Four rows of chip packages queue on a slope. One moving part has to stop all four rows, or let them go.

- Lanes: 10.8 mm wide, 15 mm apart, 2.8 mm deep, closed by a 3 mm cover with one slot of 7 x 4 mm (along x across) over each lane.
- Drive: an air cylinder in the middle above, 68 N, stroke 5 mm. With the rod out, its end is 24.5 mm above the lanes' floor. It has an M3 thread and can turn freely.
- Either side of the lanes a bracket has an upright groove, 6.2 mm wide, that begins 28 mm from the middle and ends at 35.
- The cylinder stands on the bracket's top plate. The plate's underside is 26 mm above the lanes' floor, and the rod comes down through a 10 mm hole in it.
- Packages are up to 2.65 mm high, and sensitive to static and scratches.
- About 18 cycles a minute, 6,000 hours a year, no grease. 40 needed a year.

It touches live chips and slides ungreased some six million times a year. Antistatic PEEK drains charge, is gentle on the packages and runs dry on metal. At 40 a year it is milled from plate; a mould would not pay.

The fingers are 6 x 3 mm, 0.5 clear all round in the cover's slots. Compact cylinders commonly run up to 1 mm over their stroke. A part 24 mm high would stop 0.5 above the floor after a stroke of just 5, and after 6 its tips would be driven 0.5 into the chute. So the part is 23 mm high: with the rod out the tips stop 1.5 above the floor, or 0.5 with the full 1 mm over. Wide SO packages, which these lanes fit, are at least 2.35 high, so none gets under. With the rod in, the tips stand at 6.5. That is above the packages, but also 0.7 out of the slots, which end at 5.8. They still find their way back: the grooves below hold them to 0.1 along the lanes, and the screw in its 3.4 mm hole to 0.2 across, both well within the 0.5 round each finger.

The cylinder's rod can turn, which would jam the fingers. The cross bar is therefore 63 long, and its ends run 3.5 mm deep in the grooves with 0.1 a side. An M3 screw goes up through bar and stem, 11 mm in all, into the rod. Its head sits between the two middle fingers. The stem is 6 x 6 mm, 8.5 over its corners: with the rod in, it rises 3.5 into the plate's 10 mm hole, and the bar stops 1.5 below the plate.

The part in FreeCAD (millimetres):

```python
"""Gate comb. Hangs from a cylinder's rod at z = 0, with a finger over each lane."""

import FreeCAD as App
import Part
from FreeCAD import Vector


def row(count, pitch, middle=0):
    """Evenly spaced values about a middle."""
    return [middle + (k - (count - 1) / 2) * pitch for k in range(count)]


CLEARANCE = {3: 3.4, 4: 4.5, 5: 5.5, 6: 6.6, 8: 9, 10: 11, 12: 13.5, 16: 17.5}
ROW_PITCH = 15
ROWS = row(4, ROW_PITCH)
ROD_OUT = 4.5
CHUTE_FLOOR = 124
GATE_Z = 158
GATE_STROKE = 5
STROKE_OVER = 1  # compact cylinders commonly run up to this much over their stroke
GATE_BAR = (6, 63)


def slab(size, z0, z1, y=0):
    """A rectangle centred on (0, y), extruded from z0 to z1."""
    return Part.makeBox(size[0], size[1], z1 - z0, Vector(-size[0] / 2, y - size[1] / 2, z0))


def gate_bar():
    bar = slab((GATE_BAR[0], 6), -5, 0).fuse(slab(GATE_BAR, -11, -5))
    return bar.cut(Part.makeCylinder(CLEARANCE[3] / 2, 11, Vector(0, 0, -11)))


length = GATE_Z - ROD_OUT - GATE_STROKE - STROKE_OVER - CHUTE_FLOOR - 0.5
fingers = [slab((GATE_BAR[0], 3), -length, -11, y) for y in ROWS]
comb = gate_bar().multiFuse(fingers).removeSplitter()

result = comb
Part.show(result)
```
